- Window for a depth camera that watches the floor beside a robot's right front. The camera works at 940 nm, and people shouldn't see it.
- Datum: robot's middle and floor; x is negative on the right, y to the rear.
- It closes a pocket in the side panel, about 40 mm deep under the skin. The opening runs from about (y 22, z 916) to (y 173, z 783).
- The camera is bonded to its back. It measures 34 × 20 mm, 16 mm deep, with its centre at (-251, 100, 847), and looks forward, 48° down and 10° outward.
- A separate cap covers the pocket behind and laps onto this part.
- Knocks from trolleys, detergent.
- Yearly need: 1,000.

Polycarbonate suits two of the demands: it survives knocks, and in an infrared-clear black it looks opaque while 940 nm passes. Detergent is its weak spot: alkaline ones craze and crack it, soonest where it is under stress. Cleaners wipe with what they have at hand, so bare polycarbonate, as drawn, misses this need. The window must get a clear hard coat on its outside, as car headlamps have, with the glued areas masked, and it must be glued in without strain. Coated samples, slightly bent and wetted with alkaline floor detergent, have still to show that the coat protects them. The window is injection moulded in a polished tool, because scratches in the tool would scatter the camera's light.

The face is flat, 2.5 mm thick throughout and square to the camera's view, so it doesn't bend the image. It runs along the whole opening, about 200 mm, which keeps joints out of the view.

At the skin the part turns back and follows the panel's surface as a rim, 26 mm deep measured from the face. The rim protects the 16 mm deep camera from the side, stiffens the face, and gives the cap a surface to lap onto. Toward the pocket's walls the part is 0.15 mm smaller, which leaves room for glue.

CAD program (CadQuery, mm):

```python
"""Right pod window."""

import math
import cadquery as cq

THIN = 2.5  # small mouldings
BOWS = (1200, 1100, 700)  # radii of nose, flank and tail
UPPER = [(280, 153, -249, 98, 73, 145, 234), (322, 151, -248, 105, 72, 150, 240), (1040, 110, -218, 92, 42, 246, 206)]
HOLLOW = [(322, 0), (482, 3), (642, 22), (802, 48), (962, 62)]  # height, and how far the hollow flank's rear circle lies inside UPPER's
HOLLOW_STEP = 0.8  # the creases never quite run out
CREASE_TOP = [(200, -300, 872), (248, -106, 899), (265, 110, 922)]
CREASE_REAR = [(270, 190, 835), (286, 126, 670), (298, 61, 517), (313, -24, 265)]
CREASE_SLOPE = 0.6  # the hollow's walls open outward
POD_FACE = cq.Plane(origin=(269, 100, 847), normal=(0.12, -0.66, -0.75))
FAR = 1500


def bow(a, b, radius):
    """Centre of the large arc that wraps the circles a and b, each (x, y, radius), on the right of the way from a to b."""
    way = cq.Vector(b[0] - a[0], b[1] - a[1])
    p, q = radius - a[2], radius - b[2]
    along = (p * p - q * q + way.Length**2) / (2 * way.Length)
    across = math.sqrt(p * p - along * along)
    centre = cq.Vector(a[0], a[1]) + way.normalized() * along + cq.Vector(-way.y, way.x).normalized() * across
    return centre.x, centre.y, radius


def plan(row, inset=0):
    """The eight arcs of a row, on z = 0."""
    front, rear = row[1:4], row[4:7]
    corners = [(-front[0], *front[1:]), front, rear, (-rear[0], *rear[1:])]
    sides = [bow(corners[k], corners[(k + 1) % 4], r) for k, r in enumerate((*BOWS, BOWS[1]))]
    edges = []
    for k in range(4):
        side, after = cq.Vector(*sides[k][:2]), cq.Vector(*sides[(k + 1) % 4][:2])
        start, corner = cq.Vector(*corners[k][:2]), cq.Vector(*corners[(k + 1) % 4][:2])
        for centre, radius, a, b in (
            (side, sides[k][2], start - side, corner - side),
            (corner, corners[(k + 1) % 4][2], corner - side, corner - after),
        ):
            a, b = a.normalized(), b.normalized()
            edges.append(cq.Edge.makeThreePointArc(*(centre + way * (radius - inset) for way in (a, (a + b).normalized(), b))))
    return cq.Wire.assembleEdges(edges)


def hull(rows, inset=0, ruled=True):
    wires = [plan(row, inset).translate(cq.Vector(0, 0, row[0])) for row in rows]
    return cq.Workplane(obj=cq.Solid.makeLoft(wires, ruled))


def row_at(rows, z):
    low, high = next((a, b) for a, b in zip(rows, rows[1:]) if z <= b[0])
    return tuple(u + (v - u) * (z - low[0]) / (high[0] - low[0]) for u, v in zip(low, high))


def flank_body(inset):
    """The floor of the side panel's hollow."""
    rows = [
        (*row[:4], row[4] - depth * 0.6, row[5], row[6] - depth * 0.4)
        for row, depth in ((row_at(UPPER, z), depth) for z, depth in HOLLOW)
    ]
    return hull(rows, inset + HOLLOW_STEP, ruled=False)


def hollow_walls(inset):
    """The room inside the two creases."""
    levels = []
    for x in (185, 335):
        top = [(y, z + (x - at) * CREASE_SLOPE + 1.2 * inset) for at, y, z in CREASE_TOP]
        rear = [(y + (x - at) * CREASE_SLOPE + 1.25 * inset, z) for at, y, z in CREASE_REAR]
        level = (
            cq.Workplane("YZ", origin=(x, 0, 0))
            .spline(top)
            .lineTo(*rear[0])
            .spline(rear[1:], includeCurrent=True)
            .lineTo(top[0][0], rear[-1][1])
            .close()
        )
        levels.append(level.val())
    return cq.Workplane(obj=cq.Solid.makeLoft(levels, True))


def hollow(inset):
    return hollow_walls(inset).cut(flank_body(inset))


def pod_body(inset):
    beyond = cq.Workplane(POD_FACE).workplane(offset=-inset).rect(2 * FAR, 2 * FAR).extrude(FAR)
    return hull(UPPER, inset).cut(beyond)


def make_left_pod_window():
    pane = cq.Workplane(POD_FACE).workplane(offset=-26).rect(260, 260).extrude(31)
    return hollow(-0.15).intersect(pane).intersect(pod_body(0)).cut(pod_body(THIN))


result = make_left_pod_window().mirror("YZ")
```
